Two slit clamps hold a 16 mm tube against a tapped aluminium plate, at two places in the camera mount. We need the plate that closes the other side of the clamps; 400 a year.

Origin midway between the clamps, y along the tube. The clamps sit at y = ±27. Each is 32 mm across the tube, 6 mm along it and 25 mm high, with M3 screws at x = ±13. The screw heads bear on your part.

A stock shoulder screw, 4 mm in diameter, also crosses the tube at x = 0, y = −19. Its shoulder measures 29 mm from under the washer, and must end exactly at the face of the tapped plate on the far side of the clamps. If the clamps slip, a 2 g jolt twists the tube with 3.5 N m, and this screw alone must hold it; the centres of the plates are about 30 mm apart. Weight matters.

The shoulder screw fixes the thickness: 29 mm of shoulder less 25 mm of clamp leaves 4 mm. A thinner plate would let the shoulder land on the tapped plate before the head was tight.

I rout it from phenolic laminate, light and cheap to cut at this number. Should the clamps slip, the screw pushes sideways with 3.5 N m / 30 mm, about 115 N. On a hole 4 mm wide and 4 mm deep that is roughly 7 MPa, which the sheet bears easily.

The outline is the screw pattern plus 4 mm all round: 34 × 62 mm with 4 mm corners. A slot 26 mm long and 18 mm wide between the clamps saves weight where nothing presses. It stops 3.9 mm from the shoulder screw's 4.2 mm hole. The four clamp screws have 3.4 mm holes.

CAD program (build123d, mm):

```python
"""Backing plate."""

from build123d import *

M3_CLEAR = 3.4
CLAMP_PITCH = 26  # between the two screws
CLAMP_SCREWS = (-CLAMP_PITCH / 2, CLAMP_PITCH / 2)
PLATE_RIM = 4  # beyond the last screw
LOCK_D = 4  # they are shoulder screws, which seat without bending the plates
LOCK_HOLE = LOCK_D + 0.2
BACKING_T = 4
OUT_LOCK = -19
OUT_CLAMPS = (-27, 27)
OUT_HOLES = [(x, y) for x in CLAMP_SCREWS for y in OUT_CLAMPS]


def through(places, d):
    """Holes along z through the part that is being built."""
    with Locations(*places):
        Cylinder(d / 2, 200, mode=Mode.SUBTRACT)


screws = OUT_HOLES
windows = [(0, 0, 26, 18, 90)]
more = [(0, OUT_LOCK)]
more_d = LOCK_HOLE
thick = BACKING_T

(x0, x1), (y0, y1) = [(min(c), max(c)) for c in zip(*screws)]
with BuildPart() as plate:
    with BuildSketch():
        with Locations(((x0 + x1) / 2, (y0 + y1) / 2)):
            RectangleRounded(x1 - x0 + 2 * PLATE_RIM, y1 - y0 + 2 * PLATE_RIM, PLATE_RIM)
        for x, y, length, width, angle in windows:
            with Locations((x, y)):
                SlotOverall(length, width, rotation=angle, mode=Mode.SUBTRACT)
    extrude(amount=thick)
    through(screws, M3_CLEAR)
    if more:
        through(more, more_d)

result = plate.part
```
